A 6 mm gearmotor stands upright above a suction foot and turns it. Your part hangs this gearmotor on the tab of a lift servo, and also ends the foot's rotation.

Put the datum at the centre of the gearbox's lower face, with Z up and the servo on the −X side. The gearbox is 10.1 mm long, and its shaft points down. The tab is 4.5 mm high and 1 mm thick, centred on Z 4.8; it leaves the servo's housing at X −6.2 and ends at X −4.4.

A lug on the foot, 1.8 mm wide, sweeps behind the gearbox between radii 3.35 and 4.85 mm and reaches up to Z 1.4. Its middle must stop at 100° and at 166° from +X, each time against a cushion of 1.5 mm rubber cord, 2.1 mm long. It hits with up to 5.4 N at radius 4.1. Under the gearbox, an arm slopes up to the lug from the foot's neck, which is 3.4 mm across and ends at Z −1.2; the arm is 2.7 mm wide where it leaves the neck. Lifting loads stay below 2 N. Ten a year, used near damp skin.

Holding the gearbox and stopping the lug in one piece keeps the stop forces out of the servo and its slider. Stereolithography in resin suits the shape, which has pockets facing three ways; it is printed upside down with the cradle upright.

The cradle is 7 mm high, with a 0.9 mm wall. It wraps 204° of the gearbox over its upper 5.25 mm; below that, the lug's way cuts it open. Its bore is 6.4 mm, which leaves 0.2 mm a side for glue. A small ledge, 0.7 mm thick, sets the gearbox's height. The tab enters a blind socket 1.6 mm deep; a channel along the mouth catches surplus epoxy.

Each cushion sits 0.3 mm deep in a block and stands 1.8 mm proud, so rubber meets the lug first. One block hangs on the cradle's free end. It is 4 mm high and thickens outward by 0.5 mm, while the other, nearer the socket, is 2.5 mm high. The way between them has a radius of 5.25 mm and a height of 1.75 mm, to clear the lug's outer corners and top.

The model, in CadQuery:

```python
"""Gearmotor holder. A cradle for the 6 mm gearbox on the left lift slider; its origin is the gearbox's face."""

import math
import cadquery as cq

ON_FLOOR = (True, True, False)
GLUE_GAP = 0.1  # room for epoxy across a buffer's seat, half of it on each side
JIG_GAP = 0.2
LEAD_IN = 0.3
TURN_RANGE, OVERRUN = 30, 3  # each way from the middle, and on to a rubber buffer
LEFT_TURN = -TURN_RANGE - OVERRUN  # the left cup stands parked on one buffer
TURN_LIMITS = [side * (TURN_RANGE + OVERRUN) - LEFT_TURN for side in (-1, 1)]
LIFT_Z = 13.3  # the middle of both lift servos
LIFT_SLIDE = 1  # their sliders stand that far above it, so that a foot drawn right in still keeps the servo off the skin
TAB_Z = LIFT_Z + LIFT_SLIDE
LEFT_LIFT_X = -20.3
LEFT_CUP_X = -12.4
HOUSING_H = 4.5
SCREW_H = 2.8
TAB_L, TAB_T, TAB_TOP = 4.5, 1, 6.3
GEARMOTOR_D = 6
GEARMOTOR_Z = 9.5
LUG_TURN = 100
STOP_LUG_W = 1.8
STOP_R = 4.1
BUFFER_D, BUFFER_L, BUFFER_SEAT, BUFFER_BACK = 1.5, 2.1, 0.3, 0.7
WAY_R, WAY_H, ABUTMENT_R = 5.25, 1.75, 5.5  # the lug's room in the holder, and the blocks behind the buffers
ABUTMENTS = [(4, 0.5), (2.5, 0)]  # each block's height, and how much it thickens outward: the first hangs on the cradle's free end
ABUTMENT_FACE = STOP_LUG_W / 2 + BUFFER_L - BUFFER_SEAT  # from the middle of the lug, where that meets a buffer
MASK_T = 0.2  # the PTFE film that covers a servo's slot while its tab is glued
SOCKET_FROM = HOUSING_H + MASK_T
SOCKET_TO = TAB_TOP + 0.7
SOCKET_L = 6.2
FOOT_SOCKET_W, TRAP_L = 3, 7
CRADLE_WALL, CRADLE_H, CRADLE_FRONT, CRADLE_BACK = 0.9, 7, 62, 142  # it reaches that far round the gearbox, each way from the slider
LEDGE_T, LEDGE_FROM = 0.7, 1.6
STOPS = [(cq.Plane.XY().rotated((0, 0, LUG_TURN + turn)), side) for turn, side in zip(TURN_LIMITS, (-1, 1))]  # the lug at each end, and its buffer's side


def polar(radius, angle):
    return radius * math.cos(angle), radius * math.sin(angle)


def pocket(length, width, depth, mouth_l=0):
    """The room of a glued socket for a tenon of that size, from its mouth along Z, with a lead-in.
    mouth_l: the lead-in runs on as a channel of that length."""
    length, width = length + 2 * JIG_GAP, width + 2 * JIG_GAP
    mouth = (
        cq.Workplane("XY")
        .rect(mouth_l or length + LEAD_IN, width + LEAD_IN)
        .workplane(offset=LEAD_IN)
        .rect(mouth_l or length, width)
        .loft()
    )
    return mouth.union(cq.Workplane("XY").box(length, width, depth, centered=ON_FLOOR))


def tab_pocket():
    """For the 4.5 x 1 tab of the linear servo, whose top it stops on. It is blind, and is put together wet: the tab's three holes are
    filled first, and 4.5 mm3 of epoxy are metered onto the socket's floor. The tab drives that up all its sides, with the air ahead of it.
    Any surplus leaves by the channel along the mouth, over the PTFE film that masks the servo's slot."""
    return pocket(TAB_L, TAB_T, TAB_TOP - SOCKET_FROM, TRAP_L)


def lug_way():
    """The room in the holder for the steering lug, with a seat for a buffer at each end; all is open downward."""
    first, last = [math.radians(LUG_TURN + turn) for turn in TURN_LIMITS]
    room = (
        cq.Workplane("XY")
        .lineTo(*polar(WAY_R, first))
        .threePointArc(polar(WAY_R, (first + last) / 2), polar(WAY_R, last))
        .close()
        .extrude(WAY_H)
    )
    corners = [(0, 0), (WAY_R, 0), (STOP_R + (BUFFER_D + GLUE_GAP) / 2, ABUTMENT_FACE), (0, ABUTMENT_FACE)]
    for lug, side in STOPS:
        room = room.union(cq.Workplane(lug).polyline([(x, side * y) for x, y in corners]).close().extrude(WAY_H))
    for lug, side in STOPS:
        room = room.union(
            cq.Workplane(lug)
            .center(STOP_R, side * (STOP_LUG_W + BUFFER_L) / 2)
            .box(BUFFER_D + GLUE_GAP, BUFFER_L, BUFFER_D, centered=ON_FLOOR)
        )
    return room


room, way = tab_pocket(), lug_way()
face, tab_z = LEFT_LIFT_X - SCREW_H + SOCKET_FROM - LEFT_CUP_X, TAB_Z - GEARMOTOR_Z
bore, half = GEARMOTOR_D / 2 + JIG_GAP, FOOT_SOCKET_W / 2
outer, end = bore + CRADLE_WALL, ABUTMENT_FACE + BUFFER_SEAT + BUFFER_BACK
front, back, flank = math.radians(180 + CRADLE_FRONT), math.radians(180 - CRADLE_BACK), math.radians(115)

holder = (
    cq.Workplane("XY")
    .polyline([polar(outer, flank), (face, half), (face, -half), polar(outer, front), (0, 0), polar(outer, back)])
    .threePointArc(polar(outer, (back + flank) / 2), polar(outer, flank))
    .close()
    .extrude(CRADLE_H)
)
holder = holder.union(  # the socket's upper end
    cq.Workplane("XY", origin=(face, 0, CRADLE_H))
    .box(SOCKET_TO - SOCKET_FROM, FOOT_SOCKET_W, tab_z + SOCKET_L / 2 - CRADLE_H, centered=(False, True, False))
)
for (lug, side), (height, flare) in zip(STOPS, ABUTMENTS):  # the buffers' abutments
    corners = [(LEDGE_FROM, LEDGE_FROM), (bore, LEDGE_FROM), (STOP_R + BUFFER_D / 2, ABUTMENT_FACE), (ABUTMENT_R, ABUTMENT_FACE),
               (ABUTMENT_R, end + flare - BUFFER_BACK), (ABUTMENT_R - BUFFER_BACK, end + flare), (LEDGE_FROM, end)]
    holder = holder.union(cq.Workplane(lug).polyline([(x, side * y) for x, y in corners]).close().extrude(height))

gearbox = (
    cq.Workplane("XZ")
    .polyline([(0, 0), (bore, 0), (bore, CRADLE_H - LEAD_IN), (bore + LEAD_IN / 2, CRADLE_H), (0, CRADLE_H)])
    .close()
    .revolve(360, (0, 0), (0, 1))
)
holder = holder.cut(way).cut(gearbox)
holder = holder.union(  # the ledge that the gearbox stops on
    cq.Workplane(STOPS[0][0])
    .center(LEDGE_FROM, -end)
    .box(bore - LEDGE_FROM, end - LEDGE_FROM, LEDGE_T, centered=False)
    .translate((0, 0, -LEDGE_T))
)
socket = cq.Location(cq.Plane((face, 0, tab_z), (0, 0, 1), (1, 0, 0)))
holder = holder.cut(cq.Workplane(obj=room.val().moved(socket)))

result = holder
```
